- Carries one electrical pin through the metal end wall of a vacuum gauge tube, and seals it.
- Datum: z = 0 at the wall's vacuum face. The wall is a nickel-plated Kovar plate 4 mm thick, with a 3.0 mm hole for each insulator.
- The pin is 1.0 mm wire with a collar 2.2 mm across and 0.4 thick, which rests on the insulator's vacuum end and must seal there.
- Nearest neighbour: 4.23 mm, centre to centre.
- Room: up to z = 2.3 with the collar on; down to z = -6.5 on the air side.
- Up to 237 V between pin and wall, 1 bar across the seal, bake at 200 °C.
- The joints to wall and pin must stay vacuum tight.
- Six per gauge, 18,000 a year.

Alumina holds the voltage and expands much like Kovar, so copper-silver braze can seal it to wall and pin. It is pressed and fired, which suits a small stepped sleeve in these numbers.

The shoulder is 3.6 mm across and 1.5 high. It stands on the wall and sets the height during brazing, and it leaves 0.63 mm to the next insulator. From the pin's collar to the wall, the surface path is 0.7 + 1.5 = 2.2 mm. With the collar on, the top is at z = 1.9.

The shank is 2.92 mm, a gap of 0.04 mm per side before metallising and nickel take up part of it for the braze. It runs to z = -5.5, 1.5 mm beyond the wall.

Firing shrinkage is too uneven for a braze gap, so shank, shoulder and end are ground. The 1.15 mm bore stays as fired, because the pin seals on the end face and the bore is only clearance.

CAD program (build123d, mm):

```python
"""Insulator, at its finished size. Its shoulder stands on the wall at z = 0. A stock above 0 adds what is ground off after firing."""

from build123d import *

HEADER_HOLE = 3
BRAZE_GAP = 0.08
INSULATOR_L, INSULATOR_BORE, SHOULDER_D, SHOULDER_H = 7, 1.15, 3.6, 1.5
UP, DOWN = (Align.CENTER, Align.CENTER, Align.MIN), (Align.CENTER, Align.CENTER, Align.MAX)
stock = 0

with BuildPart() as insulator:
    with Locations((0, 0, -stock)):
        Cylinder(SHOULDER_D / 2, SHOULDER_H + 2 * stock, align=UP)
    Cylinder((HEADER_HOLE - BRAZE_GAP) / 2 + stock, INSULATOR_L - SHOULDER_H, align=DOWN)
    Hole(INSULATOR_BORE / 2)

result = insulator.part
```
